This skeleton joins motors, electronics and foam body of a 41 g toy quadcopter. Datum: midway between the side rotors, y aft, z up, in mm. Four motors, 7 across and 16 long, stand at (±43,0), (0,−52) and (0,44), front faces at z=29.7; each pulls 0.17 N and has two 0.8 leads at its foot. The body lies on z=31, with 49 openings round the motors and caps for 1.2 screws seating at (±74.3,−0.5,33.1), (±43,−30.4,36), (±27,−36.7,37.7) and (±42.4,29,37.5). A 25x30.4 board, centred at (0,0.6), underside z=31, is screwed at (±10,−2.95) and has a 1.6 hole for a locating peg at (0,−11.65) and a 3 hole at (0,10.6); its pins reach z=29.5. A cover is screwed on at (0,−21.2,42.8) and (0,10.6,42.8). The 31.5x20x6.5 cell enters from below until its underside is at z=19.5, centred at (0,8), and mustn't hit the pins in a 1 m fall. Its mated connector, 7.5x5.9x4.5, lies ahead of it, centred at (0.25,−7.4), with its underside at z=19.5 too. A door shuts under it, catching on sills at (±16.9,7.6,23.7). We need 200,000 a year.

Everything here has to hold position relative to the motors, so I make it one PP injection moulding, with deck, rims and bay walls of 0.7 mm to save weight.

Each motor is pushed up into a pod until it meets a lip. The bore is 6.9 mm at the top and opens with 0.6° of draft; a bead grips the can's lower end and a barbed ring closes under its rim. Slits 1.6 mm wide let the foot spring open as the can passes.

An arm runs from each pod to the cell bay. Its underside is a 2 mm channel for the two leads, with ribs 1.5 mm apart that pinch them. Two thin stays tie the pod to its rim.

The bay's mouth is chamfered to lead the cell in. Above the cell, two flat straps have their undersides at z = 28.3, so the cell meets them after 2.3 mm, 1.2 mm short of the pins; a fall test must show that they hold it. The screw bosses for body and cover are 2.6 mm across at the top, with pilots 3.6 mm deep.

CAD program (CadQuery, mm):

```python
"""Frame. One polypropylene moulding: rings, pods, arms, deck, cell bay, posts and screw bosses."""

import math
import cadquery as cq

ROTOR_SIDE, ROTOR_FRONT, ROTOR_REAR = 43, 52, 44
ROTORS = {
    "front": ((0, -ROTOR_FRONT), -90, 68, -1),
    "port": ((ROTOR_SIDE, 0), 0, 48, 1),
    "rear": ((0, ROTOR_REAR), 90, 14, -1),
    "starboard": ((-ROTOR_SIDE, 0), 180, -39, 1),
}
DUCT_R = 24.5
DECK_Z = 31  # the face on which the foam lies
FOAM_DRAFT = 2
WING_CREST_Y, WING_CREST_Z, WING_ARCH_R, ANHEDRAL = 22, 43.8, 950, 7.5
DRAFT = 0.6
DECK_T, RING_T, RING_Z = 0.7, 0.7, 28.4
SKIRT = [(-57, RING_Z), (-31, 19.6), (-29, 17.4), (-26, 17.4)]  # y, z of its lower edge
POD_R, POD_Z, POD_TOP, POD_LIP, POD_EYE = 4.45, 11.6, 30.6, 0.9, 4
POD_GRIP, POD_BARB = 0.1, 0.25  # the top of the drafted bore and a bead grip the can's ends, and a barbed ring closes under its rim
POD_SLOT_W, POD_SLOT_TOP, POD_WINDOW_Z, POD_WINDOW_AT = 1.6, 16.5, 27.2, 65
STAY_W, STAY_H, STAY_Z, STAY_RISE, STAY_AT = 0.9, 1.2, 23.7, 5.3, 40
ARM_W, ARM_TOP, ARM_ROOF, ARM_BOTTOM, ARM_KNEE, ARM_FOOT = 4, 29.4, 0.8, 26, 13, 7.8
CHANNEL_W, CHANNEL_NOTCH = 2, 13.8  # open underneath, for the motor leads
PINCH_AT, PINCH_GAP = (15, 21), 1.5  # ribs that grip the leads
DECK_WINDOW = [(0, -11, 0), (13, -11, 0), (20.5, -22, 2), (12, -33, 0), (0, -33, 0)]
FASTENERS = [(74.3, -0.5, 29.3), (43, -30.4, DECK_Z), (27, -36.7, DECK_Z), (42.4, 29, DECK_Z)]  # x, y, top of the ear; on both sides
EAR_W, EAR_T, BOSS_D = 4, 0.8, 2.6
POST_YS, POST_D, POST_TOP = (-21.2, 10.6), 2.6, 42.8  # they carry the top cover
BAY_W, BAY_L, BAY_Y, BAY_Z, BAY_WALL, BAY_R, BAY_LEAD_IN = 34.4, 31.2, 3.6, 19.5, 0.7, 2, 0.3
CELL_W = 20
CELL_PLAY = 0.55
CELL_Y = BAY_Y + BAY_L / 2 - BAY_WALL - CELL_PLAY - CELL_W / 2
PARTITION_Y, PARTITION_L = CELL_Y - CELL_W / 2 - CELL_PLAY - BAY_WALL / 2, 17
BEAM_Z, SPINE_W, SPINE_Z = 27, 3.6, 29  # the partition's head beam, and a ribbed spine over the cell
BAY_NOTCHES = [(9, 1, 9), (6.2, -1, 4), (12, -1, 4)]  # x, end, width: for fingers behind the cell, for air ahead; on both sides
LATCH_Y = 7.6
LATCH_SILL = 23.7
LATCH_BARB_W = 3.4
PILOT_D = 0.9
PILOT_L = 3.6
CAP_SINK = 0.7
MOTOR_D = 7
MOTOR_L = 16
MOTOR_Z = POD_TOP - POD_LIP
BOARD_T = 0.8
BOARD_Z = DECK_Z
BOARD_TOP = BOARD_Z + BOARD_T
BOARD_SCREWS = [(side * 10, PARTITION_Y) for side in (1, -1)]
PEG_Y, PEG_D, PEG_H = BAY_Y - BAY_L / 2 + BAY_WALL / 2, 1.4, 1.8
SOCKET_PIN_L, PIN_ROOM = 2.3, 0.5  # the sockets' pins pass through the board
GUARD_W, GUARD_T, GUARD_TOP = 2.2, 0.7, BOARD_TOP - SOCKET_PIN_L - PIN_ROOM  # two flat straps under them stop the cell in a crash
BOSS_RAMP = 0.5  # under the board screws' bosses, where the cell's edge slides by


def tan(degrees):
    return math.tan(math.radians(degrees))


def both_sides(rows):
    return [(side * x, *rest) for side in (1, -1) for x, *rest in rows]


def rounded_outline(corners):
    """A sketch from corners (x, y, radius)."""
    points = [(x, y) for x, y, _ in corners]
    outline = cq.Sketch().polygon(points + points[:1])
    for x, y, radius in corners:
        if radius:
            outline = outline.vertices(cq.selectors.NearestToPointSelector((x, y, 0))).fillet(radius).reset()
    return outline


def drafted(x, y, width, length, radius, z0, z1, flare):
    """A round-cornered block that has its sizes at z0 and widens toward z1 by the angle flare."""
    sections = []
    for z, grow in ((0, 0), (z1 - z0, abs(z1 - z0) * tan(flare))):
        section = cq.Sketch().rect(width + 2 * grow, length + 2 * grow)
        if radius:
            section = section.vertices().fillet(radius + grow).reset()
        sections.append(section.moved(cq.Location(cq.Vector(0, 0, z))))
    return cq.Workplane("XY", origin=(x, y, z0)).placeSketch(*sections).loft(ruled=True)


def peg(x, y, d, z0, z1, flare):
    """A cone that has diameter d at z0 and widens toward z1 by the angle flare."""
    radii = (d / 2, d / 2 + abs(z1 - z0) * tan(flare))
    cone = cq.Solid.makeCone(*(radii if z1 > z0 else radii[::-1]), abs(z1 - z0), cq.Vector(x, y, min(z0, z1)))
    return cq.Workplane(obj=cone)


def wing_z(x, y):
    """Height of the wing's upper face."""
    return WING_CREST_Z - abs(x) * tan(ANHEDRAL) - (y - WING_CREST_Y) ** 2 / (2 * WING_ARCH_R)


def seat_z(x, y):
    """Height at which a screw cap bears on its boss."""
    return round(wing_z(x, y) - CAP_SINK, 1)


def ear(x, y, top):
    """The tongue from a ring to one of the eight screw bosses."""
    cx, cy = min((centre for centre, *_ in ROTORS.values()), key=lambda c: math.dist(c, (x, y)))
    distance = math.dist((cx, cy), (x, y))
    length = distance - DUCT_R + 1
    return (
        cq.Workplane(cq.Plane(origin=(x, y, top), xDir=(cx - x, cy - y, 0), normal=(0, 0, 1)))
        .moveTo(length, -EAR_W / 2)
        .lineTo(0, -EAR_W / 2)
        .threePointArc((-EAR_W / 2, 0), (0, EAR_W / 2))
        .lineTo(length, EAR_W / 2)
        .close()
        .extrude(-EAR_T)
        .moveTo(distance, 0)
        .circle(DUCT_R + RING_T / 2)
        .cutBlind(-EAR_T)
    )


def stay_points(lift=0):
    """Three points of a stay's arc, from the pod out to the ring."""
    return (POD_R - 0.4, STAY_Z + lift), (14, STAY_Z + 0.22 * STAY_RISE + lift), (DUCT_R + RING_T / 2, STAY_Z + STAY_RISE + lift)


def under_arm(drop, reach, width):
    """What lies under an arm's curved back, from the pod inboard along -x."""
    return (
        cq.Workplane("XZ")
        .spline([(-POD_R + 0.6, STAY_Z - 1.6 * drop), (-ARM_KNEE, ARM_TOP - drop)], tangents=[(-1, 0.7), (-1, 0)])
        .lineTo(-reach, ARM_TOP - drop)
        .lineTo(-reach, 0)
        .lineTo(-POD_R + 0.6, 0)
        .close()
        .extrude(width / 2, both=True)
    )


def arm_reach(centre):
    """From a rotor's axis to the middle of the bay's wall."""
    x, y = centre
    return (abs(x) - BAY_W / 2 if x else abs(y - BAY_Y) - BAY_L / 2) + BAY_WALL / 2


def arm(reach):
    """The arm from a pod to the bay, with a gusset down the pod."""
    beam = under_arm(0, reach, 2 * ARM_W)
    if DUCT_R + RING_T < reach < DUCT_R + 3 * RING_T:  # fills the gap between a side ring and the bay
        beam = beam.union(
            cq.Workplane("XY", origin=(-reach, 0, ARM_BOTTOM))
            .box(reach - DUCT_R - RING_T / 2, 2 * ARM_W, DECK_Z - DECK_T - ARM_BOTTOM, centered=(False, True, False))
        )
    below = rounded_outline([(-ARM_FOOT, 0, 0), (-ARM_FOOT, POD_Z, 0), (-ARM_FOOT - 0.8, ARM_BOTTOM - 5, 6), (-ARM_KNEE, ARM_BOTTOM, 4), (-ROTOR_FRONT, ARM_BOTTOM, 0), (-ROTOR_FRONT, 0, 0)])
    return (
        beam.cut(cq.Workplane("XZ").placeSketch(below).extrude(ARM_W, both=True))
        .intersect(drafted(0, 0, 2 * ROTOR_FRONT, ARM_W, 0, DECK_Z, POD_Z, -DRAFT))
    )


def lead_channel(reach):
    """The way of a motor's leads: out of the pod's foot, up the gusset and along the arm into the bay."""
    notch = cq.Workplane("XY", origin=(-POD_R - 1, 0, 0)).box(POD_R + 1, 2 * ARM_W, CHANNEL_NOTCH, centered=(False, True, False))
    ribs = (
        cq.Workplane("XY", origin=(0, 0, ARM_BOTTOM))
        .pushPoints([(-at, side * (PINCH_GAP / 2 + 0.6)) for at in PINCH_AT for side in (1, -1)])
        .circle(0.6)
        .extrude(ARM_TOP - ARM_BOTTOM)
    )
    return (
        under_arm(ARM_ROOF, reach + 1.2, 2 * ARM_W)
        .cut(peg(0, 0, 2 * POD_R + 0.3, STAY_Z + 4, 0, -DRAFT))
        .union(notch)
        .intersect(drafted(0, 0, 2 * ROTOR_FRONT, CHANNEL_W, 0, ARM_TOP, 0, DRAFT))
        .cut(ribs)
    )


def pod_windows():
    """Two cooling windows at the top of a pod."""
    window = drafted(POD_R, 0, 2.6, POD_SLOT_W, 0, POD_WINDOW_Z, POD_TOP + 1, 2)
    return [window.rotate((0, 0, 0), (0, 0, 1), side * POD_WINDOW_AT) for side in (1, -1)]


def pod():
    """A motor pod with its ring and two stays; the motor is pressed in from below, against the lip."""
    bore, rim = (MOTOR_D - POD_GRIP) / 2, MOTOR_Z - MOTOR_L
    relief = bore + (MOTOR_L - 2) * tan(DRAFT)
    flare = (DECK_Z - RING_Z) * tan(FOAM_DRAFT)
    profile = rounded_outline([
        (relief + 0.03, POD_Z, 0), (POD_R - (STAY_Z - POD_Z) * tan(1), POD_Z, 0), (POD_R, STAY_Z, 0), (POD_R - (POD_TOP - STAY_Z) * tan(2), POD_TOP, 0.7),
        (POD_EYE / 2, POD_TOP, 0), (POD_EYE / 2, MOTOR_Z, 0), (bore, MOTOR_Z, 0),
        (relief, rim + 2, 0), (bore, rim + 1.2, 0), (bore + 0.02, rim, 0), (relief - POD_BARB, rim - 0.2, 0)])
    ring = (
        cq.Workplane("XZ")
        .polyline([(DUCT_R, RING_Z), (DUCT_R + RING_T, RING_Z), (DUCT_R + RING_T + flare, DECK_Z), (DUCT_R + flare, DECK_Z)])
        .close()
        .revolve(360, (0, 0), (0, 1))
    )
    parts = cq.Workplane("XY").add(ring)
    upper, lower = stay_points(STAY_H / 2), stay_points(-STAY_H / 2)
    for side in (1, -1):
        parts.add(
            cq.Workplane(cq.Plane(origin=(0, 0, 0), xDir=(1, side * tan(STAY_AT), 0), normal=(side * tan(STAY_AT), -1, 0)))
            .moveTo(*upper[0])
            .threePointArc(upper[1], upper[2])
            .lineTo(*lower[2])
            .threePointArc(lower[1], lower[0])
            .close()
            .extrude(STAY_W / 2, both=True)
        )
    unit = cq.Workplane("XZ").placeSketch(profile).revolve(360, (0, 0), (0, 1)).union(parts)
    unit = unit.cut(drafted(0, 0, POD_SLOT_W, 3 * POD_R, 0, POD_SLOT_TOP, POD_Z - 1, 2))  # slits that let the foot spring
    for window in pod_windows():
        unit = unit.cut(window)
    return unit


def skirt():
    """The front ring's wall, drawn down toward the bay."""
    ledge = RING_Z + 0.7
    side_view = (
        cq.Workplane("YZ")
        .polyline(SKIRT + [(SKIRT[-1][0], DECK_Z), (SKIRT[0][0], DECK_Z)])
        .close()
        .extrude(2 * DUCT_R, both=True)
    )
    return (
        peg(0, -ROTOR_FRONT, 2 * (DUCT_R + RING_T + 0.1), DECK_Z - DECK_T / 2, SKIRT[-1][1], -0.8)
        .cut(peg(0, -ROTOR_FRONT, 2 * (DUCT_R - 0.25), ledge, SKIRT[-1][1], 0.8))
        .cut(peg(0, -ROTOR_FRONT, 2 * DUCT_R + RING_T, ledge, DECK_Z, DRAFT))
        .intersect(side_view)
    )


def latch_windows():
    return [drafted(side * (BAY_W - BAY_WALL) / 2, LATCH_Y, 1.6, LATCH_BARB_W + 1, 0, LATCH_SILL, DECK_Z + 1, 1) for side in (1, -1)]


def over_guards():
    """The room for the sockets' pins above each guard strap, between a board screw's boss and the rear wall."""
    front, rear = PARTITION_Y + BOSS_D / 2 + PIN_ROOM, BAY_Y + BAY_L / 2 - BAY_WALL - PIN_ROOM
    return [drafted(x, (front + rear) / 2, GUARD_W + 1, rear - front, 0, GUARD_TOP, DECK_Z + 1, 5) for x, _ in BOARD_SCREWS]


def bay():
    """Walls that locate the cell, with a chamfered mouth and two guard straps; the partition and the spine also carry the board."""
    inner = (BAY_W - 2 * BAY_WALL, BAY_L - 2 * BAY_WALL, BAY_R - BAY_WALL)
    rear = BAY_Y + BAY_L / 2 - BAY_WALL / 2
    middle, length = (PARTITION_Y + rear) / 2, rear - PARTITION_Y

    box = drafted(0, BAY_Y, BAY_W, BAY_L, BAY_R, BAY_Z, DECK_Z, DRAFT).cut(drafted(0, BAY_Y, *inner, BAY_Z, DECK_Z, -DRAFT))
    mouth = box.faces("<Z").val().innerWires()[0]
    box = box.newObject(mouth.Edges()).chamfer(BAY_LEAD_IN)
    for x, end, width in both_sides(BAY_NOTCHES):
        box = box.cut(drafted(x, BAY_Y + end * BAY_L / 2, width, 4, 0, BEAM_Z, BAY_Z - 1, 2))

    partition = (
        drafted(0, PARTITION_Y, PARTITION_L, BAY_WALL, 0, BAY_Z, DECK_Z, DRAFT)
        .faces("<Z").edges(">Y").chamfer(BAY_LEAD_IN)
        .union(drafted(0, PARTITION_Y, BAY_W - BAY_WALL, BAY_WALL + 2 * (BEAM_Z - BAY_Z) * tan(DRAFT), 0, BEAM_Z, DECK_Z, DRAFT))
    )
    box = (
        box.union(partition)
        .union(drafted(0, middle, BAY_WALL, length, 0, SPINE_Z, DECK_Z, 1))
        .union(cq.Workplane("XY", origin=(0, middle, DECK_Z - DECK_T)).box(SPINE_W, length, DECK_T, centered=(True, True, False)))
    )
    for x, y in BOARD_SCREWS:
        box = box.union(peg(x, y, BOSS_D, BOARD_Z - PILOT_L - DECK_T, DECK_Z, 1).edges("<Z").chamfer(BOSS_RAMP))
        box = box.union(drafted(x, middle, GUARD_W, length, 0, GUARD_TOP - GUARD_T, DECK_Z, DRAFT))
    for room in over_guards():
        box = box.cut(room)
    return box.union(peg(0, PEG_Y, PEG_D + 1, ARM_TOP - ARM_ROOF / 2, DECK_Z, 1))


def placed(piece, centre, bearing):
    """A piece moved from the origin to a rotor."""
    return piece.rotate((0, 0, 0), (0, 0, 1), bearing).translate((*centre, 0))


centres = [centre for centre, *_ in ROTORS.values()]
window = (
    cq.Workplane("XY", origin=(0, 0, DECK_Z - DECK_T))
    .placeSketch(rounded_outline(DECK_WINDOW))
    .extrude(DECK_T)
    .mirror("YZ", union=True)
)
frame = (
    cq.Workplane("XY", origin=(0, 0, DECK_Z))
    .polyline(centres)
    .close()
    .extrude(-DECK_T)
    .pushPoints(centres)
    .circle(DUCT_R + RING_T / 2)
    .cutBlind(-DECK_T)
    .cut(drafted(0, BAY_Y, BAY_W - BAY_WALL, BAY_L - BAY_WALL, BAY_R, DECK_Z - 1, DECK_Z + 1, 0))
    .cut(window)
)

motor_pod = pod()
pieces = cq.Workplane("XY").add(skirt()).add(bay())
openings = cq.Workplane("XY")
for centre, bearing, *_ in ROTORS.values():
    reach = arm_reach(centre)
    pieces.add(placed(motor_pod, centre, bearing)).add(placed(arm(reach), centre, bearing))
    openings.add(placed(lead_channel(reach), centre, bearing))
for opening in latch_windows():
    openings.add(opening)
frame = frame.union(pieces).cut(openings)

for x, y, top in both_sides(FASTENERS):
    frame = frame.union(ear(x, y, top)).union(peg(x, y, BOSS_D, seat_z(x, y), top, 1))
for y, foot in zip(POST_YS, (ARM_TOP, DECK_Z)):
    frame = frame.union(peg(0, y, POST_D, POST_TOP, foot, DRAFT))
frame = frame.union(
    cq.Workplane("XZ", origin=(0, PEG_Y, 0))
    .polyline([(0, DECK_Z), (PEG_D / 2, DECK_Z), (PEG_D / 2 - 0.02, BOARD_TOP), (PEG_D / 4, DECK_Z + PEG_H), (0, DECK_Z + PEG_H)])
    .close()
    .revolve(360, (0, 0), (0, 1))
)

pilot = peg(0, 0, PILOT_D + 0.1, 0, -PILOT_L, -0.8).union(
    cq.Workplane(obj=cq.Solid.makeCone(PILOT_D / 2, PILOT_D / 2 + 0.25, 0.3, cq.Vector(0, 0, -0.3)))
)
screws = [(x, y, seat_z(x, y)) for x, y, _ in both_sides(FASTENERS)]
screws += [(0, y, POST_TOP) for y in POST_YS]
screws += [(x, y, BOARD_Z) for x, y in BOARD_SCREWS]
for screw in screws:
    frame = frame.cut(pilot.translate(screw))

result = frame
```
